The parachute of a camera drone is packed in an upright canister, open at both ends. Measure from its lower edge. It stands on a base with a spigot 96.8 mm in diameter and 10 mm high. A piston 96 mm in diameter waits inside with its upper face at 42 mm, and the packed canopy takes the next 97.5 mm. A soft lid plugs the top with a skirt 10 mm deep, whose bead is 98.2 mm across and must be squeezed lightly. A band clamp for 90 to 110 mm goes round the top. The parachute's riser, a 4 mm cord that carries the whole aircraft, leaves through a groove in the lid and bends over the canister's upper edge.

The lid's tether is held by an M2 countersunk screw at 116 mm, which the piston must pass. The canister stands in the sun, and it sits high on the aircraft, so each gram counts. Two hundred a year.

Height comes from the contents: 42 mm to the canopy, 97.5 mm of canopy and 10 mm of lid make 149.5 mm, so the tube is 150 mm long. The bore is 97 mm. It slips over the spigot, squeezes the lid's bead by 1.2 mm and leaves the piston 1 mm of play for growth in the sun.

Rolled phenolic tube is light, smooth inside and stays round when warm. With a 1.5 mm wall it is 100 mm outside. At 200 a year it is simply sawn from stock tube, rounded at its upper edge and drilled in a jig; no mould is needed.

The only hole is one of 2.4 mm at 116 mm for the tether's screw. It is countersunk from inside, so that the head lies out of the piston's way. That leaves less than half a millimetre of wall under the head, which is enough for a tether that holds only a lid.

Square, as the saw leaves it, the upper edge could cut the riser when the opening canopy drags it across. So both corners of that edge are rounded to 0.7 mm and sanded smooth, which leaves only 0.1 mm of the wall's 1.5 mm flat. The band clamp now sits flush with the upper edge, where its steel rim could cut the riser too. It must go 5 mm lower, with cloth tape over its edges, since the riser still runs down across it. The model still lacks the clamp and its tape.

CAD program (build123d, mm):

```python
"""Canister."""

from build123d import *

CLEAR = {2: 2.4, 2.5: 2.9, 3: 3.4, 4: 4.5}
CAN_D = 100
CAN_WALL = 1.5
CAN_LEN = 150
CAN_BORE = CAN_D - 2 * CAN_WALL
TETHER_Z = 116
EDGE_R = 0.7
ADD = Mode.ADD
CUT = Mode.SUBTRACT
X = Vector(1, 0, 0)
Z = Vector(0, 0, 1)
STANDING = (Align.CENTER, Align.CENTER, Align.MIN)


def outline(points, plane=Plane.XY):
    with BuildSketch(plane) as sketch:
        Polygon(*[p[:2] for p in points], align=None)
        for u, v, size in (p for p in points if len(p) > 2 and p[2]):
            corner = sketch.vertices().sort_by_distance((u, v, 0))[0]
            if size > 0:
                fillet(corner, size)
            else:
                chamfer(corner, -size)
    return sketch.sketch


def turned(profile, mode=ADD):
    revolve(outline(profile, Plane.XZ), Axis.Z, mode=mode)


def boss(d, length, places, along=Z, mode=ADD):
    with Locations(*[Plane(p, z_dir=along) for p in places]):
        Cylinder(d / 2, length, align=STANDING, mode=mode)


def drilled(d, depth, places, along=Z):
    boss(d, depth, places, along, CUT)


def lead_in(d, size, places, along=Z):
    with Locations(*[Plane(p, z_dir=along) for p in places]):
        Cone(d / 2 + size, d / 2, size, align=STANDING, mode=CUT)


with BuildPart() as can:
    # The riser is dragged over the upper edge, so both its corners are rounded, and sanded smooth
    turned([(CAN_BORE / 2, 0), (CAN_D / 2, 0), (CAN_D / 2, CAN_LEN, EDGE_R), (CAN_BORE / 2, CAN_LEN, EDGE_R)])
    drilled(CLEAR[2], CAN_D, [(0, 0, TETHER_Z)], X)
    lead_in(CLEAR[2], 1.15, [(CAN_BORE / 2 - 0.1, 0, TETHER_Z)], X)  # the piston passes the sunk head

result = can.part
```
